This is the middle body of a 180 mm square servo motor: it holds the stator, passes 46 N m to the front flange and sheds the winding's heat. Measured from its front joint face, the steel stator stack lies from 31 to 83 mm and is 160.25 to 160.37 mm across. It goes in from the front. Its end windings reach 16 mm further each way at 155 mm diameter and want 4 mm of air round them, beyond the first 6 mm.

In front, a shield with a 170 mm bore, 7.5 mm deep, fits on; at 106 mm comes a rear body with a 166 mm bore. Both joints must keep out coolant. M6 screws enter each end by 10 mm, at 49.5 mm along and 81 mm out on all four sides. A 4 mm pin stands 3 mm out of the rear body at (49.5, 72). Four M12 bolt heads on a 200 mm circle lie beside the body at its corners, just behind the front joint face. The body runs near 90 C; we need 4,000 a year.

The section is the same all the way along, so I extrude it in 6063-T6 and saw it to length. Screw lugs, cooling flutes and 5 mm screw holes come with the profile, and the holes are only tapped, 14 mm deep. The corners are hollowed to about 86 mm radius, which clears the bolt heads and leaves 6 mm of wall round the stator.

The seat is bored to 160 H7 and the stack is shrunk in against a shoulder at 83 mm. At 90 C the loosest fit is still 0.21 - 70 x 0.0018 = 0.08 mm tight. On a 6 mm wall that is about 2 MPa, which grips with several hundred N m, so no set screws are needed.

From 6 mm in front of the stack and 4 mm behind it, the bore opens to 164 mm, which gives the windings their air. A 7 mm spigot at each end, with an O-ring groove, centres and seals its neighbour. The pin gets a 4.2 mm hole in one lug only, so the rear goes on one way.

The model, in CadQuery:

```python
"""Housing."""

import math
import cadquery as cq

FRAME = 180
HALF = FRAME / 2
FLANGE_T = 17
HOUSING_L = 106
LEAD = 0.5
ROOT = 0.6
BODY_SLIP = 0.07
TAP_DRILL = {3: 2.5, 4: 3.3, 5: 4.2, 6: 5, 8: 6.8}
SPIGOT_D, SPIGOT_L, SPIGOT_BORE = 166, 7, 157
FRONT_SPIGOT_D, STATOR_WAY = 170, 161
O_GROOVE_W, O_GROOVE_DEEP, O_GROOVE_FROM = 2.65, 1.55, 2
TIE_ALONG, TIE_OUT = 49.5, 81  # the four screws that tie the body, in a pinwheel
DOWEL_OUT = 72
DOWEL_PROUD = 3
DOWEL_HOLE = 4.2
PAD_HALF, LUG_FROM, LUG_TO, RIB_TO = 36, 42.5, 57, 46.5  # middle flat, a groove each side, then a screw lug on one side and a rib on the other
RELIEF_R = 6  # in the hollow corners, which clear the heads of the mounting bolts
TUBE_R = 86
FLUTES, FLUTE_W = (25, 31.5), 3  # cooling flutes of the sides and the underside
TIE_THREAD = 14
WINDING_ROOM_D, WINDING_ROOMS = 164, ((2, 25), (87, 102))  # the bore is relieved round both end windings, from and to
SHEET_T = 0.5
SHEETS = 104
STACK_L, STACK_AT = SHEETS * SHEET_T, 48
STATOR_D = 160


def polar(r, angle):
    return r * math.cos(math.radians(angle)), r * math.sin(math.radians(angle))


def turned(point, angle):
    c, s = polar(1, angle)
    return (point[0] * c - point[1] * s, point[0] * s + point[1] * c, *point[2:])


def slope(length, degrees):
    return length * math.tan(math.radians(degrees))


def outline(corners):
    """A sketch through corners, each sharp or rounded."""
    area = sum(a[0] * b[1] - b[0] * a[1] for a, b in zip(corners, [*corners[1:], corners[0]]))
    points = [cq.Vector(*c[:2]) for c in (corners if area > 0 else corners[::-1])]
    sketch = cq.Sketch().face(cq.Wire.makePolygon(points, close=True))
    for size in sorted({c[2] for c in corners if len(c) > 2}):
        spots = [c[:2] for c in corners if c[2:] == (size,)]
        sketch = (
            sketch.vertices()
            .filter(lambda v: any(math.dist((v.X, v.Y), spot) < 1e-4 for spot in spots))
            .fillet(size)
            .reset()
        )
    return sketch


def revolved(corners):
    """Half a section (r, z), revolved about z."""
    return cq.Workplane("XZ").placeSketch(outline(corners)).revolve(360, (0, 0, 0), (0, 1, 0))


def drilled_hole(d, deep):
    """A blind hole that enters at z = 0 and runs to -z, with its drill point."""
    return revolved([(0, 0), (d / 2, 0), (d / 2, -deep), (0, -deep - slope(d / 2, 31))])


def o_ring_groove(d, start):
    r, z = d / 2, start
    return [(r + 1, z), (r - O_GROOVE_DEEP, z), (r - O_GROOVE_DEEP, z + O_GROOVE_W), (r + 1, z + O_GROOVE_W)]


TIES = [turned((TIE_ALONG, TIE_OUT), a) for a in range(0, 360, 90)]
DOWEL = (TIE_ALONG, DOWEL_OUT)
SPIGOT_R = (SPIGOT_D - BODY_SLIP) / 2


def hollow_corner(inset=0):
    """From the rib of one side down to the tube, and across to the lug of the next side."""
    r = TUBE_R + 1 - inset
    rib, lug = RIB_TO - inset, LUG_TO - inset
    return [(-rib, math.sqrt(r * r - rib * rib), RELIEF_R + inset), (-math.sqrt(r * r - lug * lug), lug, RELIEF_R + inset)]


def housing_profile():
    """Four flats between grooves, four screw lugs in a pinwheel. The top has no flutes: the rear body is cut from the same profile, and a connector box seals on its top."""
    def groove(a, b, r):
        return [(a, HALF, r), (a, math.sqrt(TUBE_R**2 - a * a), r), (b, math.sqrt(TUBE_R**2 - b * b), r), (b, HALF, r)]

    corners = []
    for angle in range(0, 360, 90):
        flutes = [c for x in FLUTES for c in groove(x - FLUTE_W / 2, x + FLUTE_W / 2, 0.8)] if angle else []
        half = [*flutes, *groove(PAD_HALF, LUG_FROM, 1.2)]
        side = [(LUG_TO, HALF, 2), *half[::-1], *[(-x, y, r) for x, y, r in half], (-RIB_TO, HALF, 2), *hollow_corner()]
        corners += [turned(c, angle) for c in side]
    return (
        outline(corners)
        .circle(SPIGOT_BORE / 2, mode="s")
        .push(TIES)
        .circle(TAP_DRILL[6] / 2, mode="s")
        .reset()
    )


STATOR_SEAT = STACK_AT - FLANGE_T
HOUSING_END = HOUSING_L + SPIGOT_L
FRONT_SPIGOT_R = (FRONT_SPIGOT_D - BODY_SLIP) / 2
HOUSING_BORE_CUT = [(STATOR_WAY / 2 + LEAD, -SPIGOT_L), (STATOR_WAY / 2, LEAD - SPIGOT_L), (STATOR_WAY / 2, STATOR_SEAT - 4), (STATOR_D / 2, STATOR_SEAT - 1), (STATOR_D / 2, STATOR_SEAT + STACK_L), (SPIGOT_BORE / 2 - 1, STATOR_SEAT + STACK_L)]
FRONT_SPIGOT_CUT = [(FRONT_SPIGOT_R - 1, -SPIGOT_L), (FRONT_SPIGOT_R, 1 - SPIGOT_L), (FRONT_SPIGOT_R, 0, ROOT), (109, 0)]
HOUSING_SPIGOT_CUT = [(SPIGOT_R - 1, HOUSING_END), (SPIGOT_R, HOUSING_END - 1), (SPIGOT_R, HOUSING_L, ROOT), (109, HOUSING_L)]

housing = (
    cq.Workplane("XY", origin=(0, 0, -SPIGOT_L))
    .placeSketch(housing_profile())
    .extrude(HOUSING_L + 2 * SPIGOT_L)
    .cut(revolved([(0, -SPIGOT_L), *HOUSING_BORE_CUT, (0, STATOR_SEAT + STACK_L)]))
)
for start, end in WINDING_ROOMS:
    housing = housing.cut(cq.Workplane("XY", origin=(0, 0, start)).circle(WINDING_ROOM_D / 2).extrude(end - start))
housing = (
    housing.cut(revolved([*FRONT_SPIGOT_CUT, (109, -SPIGOT_L)]))
    .cut(revolved(o_ring_groove(FRONT_SPIGOT_D, -O_GROOVE_FROM - O_GROOVE_W)))
    .cut(revolved([*HOUSING_SPIGOT_CUT, (109, HOUSING_END)]))
    .cut(revolved(o_ring_groove(SPIGOT_D, HOUSING_L + O_GROOVE_FROM)))
)
for z in (0, HOUSING_L - TIE_THREAD):
    housing = housing.cut(cq.Workplane("XY", origin=(0, 0, z)).pushPoints(TIES).circle(3).extrude(TIE_THREAD))  # M6
housing = housing.cut(drilled_hole(DOWEL_HOLE, DOWEL_PROUD + 1).translate((*DOWEL, HOUSING_L)))

result = housing
```
